The top cover of a reception robot's body frames its touch screen and lets the neck through; 35,000 are made a year. Heights are from the floor and distances from the neck's axis: the screen's centre is 107.5 mm ahead and 652.5 mm up, sloping 36 degrees, with a 217 x 133 mm face on a 226 x 144 mm body that is pressed up from below with 100 N; a camera with a 9 mm barrel and a 16 x 12 mm card sits 96 mm down the slope and looks square to it. Steel supports take screws from below at 662 mm up (112 mm to each side, 6 mm ahead; 90 mm to each side, 22 mm behind) and at 578 mm up (86 mm to each side, 179 mm ahead), the neck is 77 mm across and turns together with a 94 mm collar round it that starts 704 mm up, and the body's shells end in a curve that rises from 553 mm in front to 718 mm behind.

The supports fix this cover's height and the shells fix their own, so the two will never meet exactly. A 0.7 mm gap follows the seam, and 14 ribs reach behind the shells' edge and hold it in line.

It is one ABS moulding, 2.8 mm thick, drawn upward and painted silver. Six posts run down to the steel supports and take 4.2 mm tapping screws from below, so none shows. The screen's opening is 218 x 136 mm with a bevel 2 mm wide, and the screen's body bears on the wall round it.

A 90 mm hole, set 5 mm behind the neck's axis, clears the turning neck. The cover rises behind the neck to the height of the collar, so the hole is set back to clear that too, by 3 mm at the rear. Two ribs on the camera's seat keep its card from turning. The camera looks along the screen's normal, 36° off the mould's draw. Its 9 mm hole is therefore drilled afterwards, which saves a slide in the mould.

The model, in build123d:

```python
"""Shoulder deck. It faces -y, z = 0 is the floor, and the neck's axis stands at x = 0, y = 36."""

import math
from bisect import bisect
from functools import cache
from build123d import *

WALL = 3
DECK_WALL = 2.8
STEP = 1.5  # how far under the top face the posts and ribs end, within the wall
BOND = 0.1  # play on each side of the camera's card
DRAFT = 1.5
TORSO = [(60, 186, 194, 134, 2.25), (90, 188, 195, 136, 2.25), (130, 181, 181, 135, 2.35), (190, 163, 154, 128, 2.5), (250, 140, 131, 116, 2.6),
         (310, 121, 121, 102, 2.7), (370, 119, 127, 92, 2.85), (430, 126, 138, 89, 3), (490, 139, 155, 93, 3.2), (550, 154, 175, 103, 3.7),
         (610, 162, 196, 116, 4.3), (670, 162, 210, 131, 4.3), (740, 156, 216, 148, 3.9)]
DECK_SEAM = [(-215, 512), (-176, 553), (-140, 586), (-70, 641), (-10, 673), (60, 700), (150, 720)]  # y, z
SCREEN_Y, SCREEN_Z, SCREEN_SLOPE = -71.5, 652.5, 36
SCREEN_W = 218
SCREEN_H = 136
SCREEN_BEVEL = 2
SCREEN = Plane((0, SCREEN_Y, SCREEN_Z)).rotated((SCREEN_SLOPE, 0, 0))
DECK = [(0, 0, -106, 19, 0, 0), (15, 45, -105, 19, 0, 0), (27, 84, -103, 18, 0, 0), (33, 104, -101, 18, 0, 0), (36.5, 114, -97, 17, 0, 0), (38.5, 119, -90, 5, 4, 0.6), (40.5, 120, -82, 16, 5, 0.85),
        (44, 120, -72, 24, 5, 1), (50, 120, -52, 27, 6, 1), (59, 120, -22, 27, 7, 1), (72, 120, 18, 24, 7, 1), (88, 120, 50, 22, 7, 1), (102, 120, 67, 21, 7, 1),
        (116, 118.5, 75, 20, 7, 1), (128, 112, 78.5, 19, 7, 1), (140, 96, 79, 18, 7, 1), (158, 52, 79, 17, 7, 1), (180, 0, 79, 17, 7, 1)]
NECK_Y = 36
LENS_UP, LENS_D = -96, 9  # in the screen's plane
LENS_CARD, LENS_DEEP = (16, 12), 3.4  # the camera's card and the depth of its seat
NECK_D = 77
FINGER_T, FINGER_W, FINGER_L, FINGER_PLAY = 1.3, 5, 7, 0.25  # a rib that reaches past a seam, behind the next skin
DECK_FINGERS, PAN_FINGERS = ([b * s for b in bearings for s in (1, -1)] for bearings in ((10, 28, 48, 76, 104, 132, 164), (8, 24, 44, 80, 100, 124, 160)))
SHEET = 2
NECK_PLATE_Z = 660
DECK_POSTS = [(x * s, y) for x, y in ((112, 30), (90, 58)) for s in (1, -1)]
STAY_X = 86
STAY_Y = -143
STAY_Z = 578


def curve(rows):
    """A natural cubic spline through rows (t, value, value, ...), as a function of t."""
    ts, n = [r[0] for r in rows], len(rows)
    h = [b - a for a, b in zip(ts, ts[1:])]

    def bends(v):
        up, m = [0] * n, [0] * n
        for i in range(1, n - 1):
            pivot = 2 * (h[i - 1] + h[i]) - h[i - 1] * up[i - 1]
            up[i], m[i] = h[i] / pivot, (6 * ((v[i + 1] - v[i]) / h[i] - (v[i] - v[i - 1]) / h[i - 1]) - h[i - 1] * m[i - 1]) / pivot
        for i in range(n - 2, 0, -1):
            m[i] -= up[i] * m[i + 1]
        return m

    columns = [(v, bends(v)) for v in list(zip(*rows))[1:]]

    def at(t):
        i = min(max(bisect(ts, t) - 1, 0), n - 2)
        b = (t - ts[i]) / h[i]
        a = 1 - b
        return [a * v[i] + b * v[i + 1] + ((a**3 - a) * m[i] + (b**3 - b) * m[i + 1]) * h[i] ** 2 / 6 for v, m in columns]

    return at


def faired(corners, each, closed=True):
    """Points on the fair curve that the corners pull on, so many to each corner."""
    c = [Vector(p) for p in corners]
    c = [c[-1], *c, *c[:2]] if closed else [c[0] * 2 - c[1], *c, c[-1] * 2 - c[-2]]
    spots = [(i, k / each) for i in range(len(c) - 3) for k in range(each)] + ([] if closed else [(len(c) - 4, 1)])
    blend = lambda v, t: v[0] * (1 - t) ** 3 + v[1] * (3 * t**3 - 6 * t * t + 4) + v[2] * (-3 * t**3 + 3 * t * t + 3 * t + 1) + v[3] * t**3
    columns = list(zip(*c))
    return [Vector(*(blend(v[i:i + 4], t) * (1 / 6) for v in columns)) for i, t in spots]


def loop(points):
    return Wire([Edge.make_spline(points, periodic=True, parameters=list(range(len(points) + 1)))])


def sunk(point, along, across, depth, axis):
    """A point of a section, moved within the section until it lies depth under the surface."""
    normal = along.cross(across).normalized()
    flat = normal - axis * normal.dot(axis)
    return point - flat * (depth / flat.dot(flat))


X, Y, Z = Vector(1, 0, 0), Vector(0, 1, 0), Vector(0, 0, 1)
torso_row, deck_seam = curve(TORSO), curve(DECK_SEAM)


def torso_point(bearing, z, depth=0):
    """The torso's skin at a height and a bearing (0 ahead, 90 left), or depth under it."""
    if depth:
        p, turn = torso_point(bearing, z), 0.0001
        return sunk(p, (torso_point(bearing + turn, z) - p) / turn, torso_point(bearing, z + 0.1) - p, depth, Z)
    half, front, back, full = torso_row(z)
    sx, sy = math.sin(math.radians(bearing)), -math.cos(math.radians(bearing))
    deep, full = (front, full) if sy < 0 else (back, 2 + (full - 2) * 0.6)
    r = ((abs(sx) / half) ** full + (abs(sy) / deep) ** full) ** (-1 / full)
    return Vector(r * sx * (1 - math.tan(math.radians(DRAFT)) * abs(r * sy) / half), r * sy, z)


def seam_point(bearing):
    """Where the deck meets the torso."""
    z = SCREEN_Z
    for _ in range(20):
        z = deck_seam(torso_point(bearing, z).Y)[0]
    return torso_point(bearing, z)


def deck_spoke(bearing, across, up, rim, hollow, share):
    """The deck's section from the seam over the rim, through the hollow and up to the screen."""
    foot, edge = seam_point(bearing), SCREEN.from_local_coords((across, up, 0))
    inner = SCREEN.from_local_coords((across * 0.85, up * (0.76 if up > 0 else 0.62), 0))
    span = Vector(edge.X - foot.X, edge.Y - foot.Y, 0)
    way, on, room = span.normalized(), (inner - edge).normalized(), min(span.length / 40, 1)
    crest, floor = foot + Z * rim, edge - on * 6 * room - Z * hollow
    bank = crest + (way + Z * way.Y * (deck_seam(foot.Y + 1)[0] - foot.Z)) * 16 * room
    valley = bank + (floor - bank) * 0.42
    valley -= Z * max(bank.Z - floor.Z, 0) * 0.42
    tray = [foot, foot + Z * rim * 0.5 + way * 1.3, crest + way * 3.6, bank, valley, floor + (valley - floor) * 0.45, floor, edge]
    lip = faired([foot, crest + way * 0.8, edge], 7, closed=False)[::2]
    return faired([a + (b - a) * share for a, b in zip(lip, tray)] + [edge + (inner - edge) * 0.45, inner], 4, closed=False)


@cache
def deck_rings(depth=0):
    rows = [(-b, -x, *rest) for b, x, *rest in DECK[:0:-1]] + DECK
    rows = [(rows[-2][0] - 360, *rows[-2][1:]), *rows, (rows[1][0] + 360, *rows[1][1:])]
    fine = zip(faired([r[:3] for r in rows], 2, closed=False), faired([r[3:] for r in rows], 2, closed=False))
    net = [deck_spoke(*a, *b) for a, b in list(fine)[2:-3]]
    last = len(net[0]) - 1
    rings = [[s[j] - (net[(i + 1) % len(net)][j] - net[i - 1][j]).cross(s[min(j + 1, last)] - s[max(j - 1, 0)]).normalized() * depth for i, s in enumerate(net)] for j in range(last + 1)]
    lifts = [deck_seam(p.Y)[0] - p.Z for p in rings[0]]
    return [[p + Z * lift * max(1 - j / 7, 0) ** 2 for p, lift in zip(ring, lifts)] for j, ring in enumerate(rings)]


def sewn(*parts):
    return Solid(Shell([f for part in parts for f in part.faces()])).fix()


@cache
def under_deck(depth):
    """All that lies more than depth under the deck's top face."""
    rings = deck_rings(depth)
    wires, sole = [loop(r) for r in rings], loop([Vector(p.X, p.Y, DECK_SEAM[0][1]) for p in rings[0]])
    return sewn(Shell.make_loft(wires), Shell.make_loft([sole, wires[0]], ruled=True), Face(sole), Face(wires[-1]))


def deck_skin():
    outer, inner = ([loop(r) for r in deck_rings(depth)] for depth in (0, DECK_WALL))
    return sewn(Shell.make_loft(outer), Shell.make_loft(inner), Shell.make_loft([outer[0], inner[0]], ruled=True), Face(outer[-1]), Face(inner[-1]))


SUB = Mode.SUBTRACT


def plane(origin, normal, x=None):
    normal = Vector(normal)
    return Plane(origin, x or (Y if abs(normal.X) > 0.9 else X), normal)


def oblong(u, v, w, h, r=0):
    with BuildSketch() as s:
        with Locations((u, v)):
            if 2 * r == w == h:
                Circle(r)
            elif 2 * r == min(w, h):
                SlotOverall(max(w, h), min(w, h), rotation=90 * (h > w))
            elif r:
                RectangleRounded(w, h, r)
            else:
                Rectangle(w, h)
    return s.face()


def prism(face, on, start, end):
    return Solid.extrude(on.offset(start) * face, on.z_dir * (end - start))


def cone(at, way, d, length, draft=0):
    """A round post or pin from a point, which widens by its draft."""
    if not draft:
        return Solid.make_cylinder(d / 2, length, plane(at, way))
    return Solid.make_cone(d / 2, d / 2 + length * math.tan(math.radians(draft)), length, plane(at, way))


def holes(spots, way, d, depth):
    """Holes that reach so deep to both sides of their points."""
    return [cone(Vector(p) - Vector(way) * depth, way, d, 2 * depth) for p in spots]


def common(a, b):
    return max(ShapeList(a.intersect(b)).solids(), key=lambda s: s.volume)


def reach_of(at, way, body):
    """How far a point inside a body lies from its skin."""
    return max((p - Vector(at)).dot(way) for p, _ in body.find_intersection_points(Axis(at, way)))


def bosses(tips, way, within, screw=2.9):
    """Screw bosses from their tips to the wall, and their pilot holes."""
    posts = [common(cone(p, way, 2.2 * screw, 70, 0.7), within) for p in tips]
    pilots = [cone(p, way, round(0.83 * screw, 1), min(reach_of(p, way, within) - 1.5, 8.5 * screw), -0.55) for p in tips]
    return posts, pilots


def rib(on, corners, thick):
    """A rib through corners (x, z) of a frame. It is so thick at its highest corner, and has draft from there down."""
    top = max(z for _, z in corners)
    a, b = ([on.from_local_coords((x, s * (thick / 2 + (top - z) * math.tan(math.radians(0.6))), z)) for x, z in corners] for s in (-1, 1))
    return sewn(*(Face(Wire.make_polygon(side)) for side in (a, b, *([a[k - 1], a[k], b[k], b[k - 1]] for k in range(len(a))))))


def finger(on, wall, root):
    """A rib whose tip passes a seam (z = 0; x points inward) and leads the next skin's wall, whose inside lies at x = wall, into line. root: its corners in its own wall."""
    near, deep = wall + FINGER_PLAY, root[0][1]
    return rib(on, [(near, root[-1][1]), (near + 0.1, 3), (near + 2, FINGER_L), (near + FINGER_W, FINGER_L), (near + FINGER_W + (FINGER_L - deep) / 60, deep), *root], FINGER_T)


def across_skin(bearing, z, up):
    """A frame on the torso's skin whose x points level and inward."""
    spot = torso_point(bearing, z)
    return Plane(spot, torso_point(bearing, z, 1) - spot, up)


DECK_TIPS = [*(Vector(x, y, NECK_PLATE_Z + SHEET) for x, y in DECK_POSTS), *(Vector(s * STAY_X, STAY_Y, STAY_Z) for s in (1, -1))]
LENS_SEAT = plane(SCREEN.from_local_coords((0, LENS_UP, -LENS_DEEP)), SCREEN.z_dir)


def deck_finger(bearing):
    """It stands behind the upper edge of a torso shell"""
    z = seam_point(bearing).Z
    on = across_skin(bearing, z, -Z)
    wall = max((torso_point(bearing, z - down, WALL) - on.origin).dot(on.x_dir) for down in (0, 3))
    return common(finger(on, wall, [(0, -40), (0, -WALL)]), under_deck(STEP))


pierced = True

posts, pilots = bosses(DECK_TIPS, Z, under_deck(STEP), 4.2)
with BuildPart() as p:
    add(deck_skin())
    screen = Solid.extrude(Pos(0, 0, -8) * (SCREEN * oblong(0, 0, SCREEN_W, SCREEN_H, 7)), Z * 12)
    add([screen, cone((0, NECK_Y + 5, NECK_PLATE_Z), Z, NECK_D + 13, 60)], mode=SUB)
    add(Solid.make_loft([(SCREEN.offset(z) * oblong(0, 0, SCREEN_W + 2 * r, SCREEN_H + 2 * r, 7 + r)).outer_wire() for z, r in ((-1, -1), (1, 2 * SCREEN_BEVEL + 1))], ruled=True), mode=SUB)
    seat = Solid.extrude(LENS_SEAT.offset(-1.6) * oblong(0, 0, LENS_CARD[0] + 3.4, LENS_CARD[1]), Z * 4)  # its two ribs keep the camera from turning
    add([*posts, *map(deck_finger, DECK_FINGERS), seat - prism(oblong(0, 0, LENS_CARD[0] + 2 * BOND, 30), LENS_SEAT, -4, 0)])
    add(pilots, mode=SUB)
    if pierced:
        add(holes([LENS_SEAT.origin], SCREEN.z_dir, LENS_D, 5), mode=SUB)

result = p.part
```
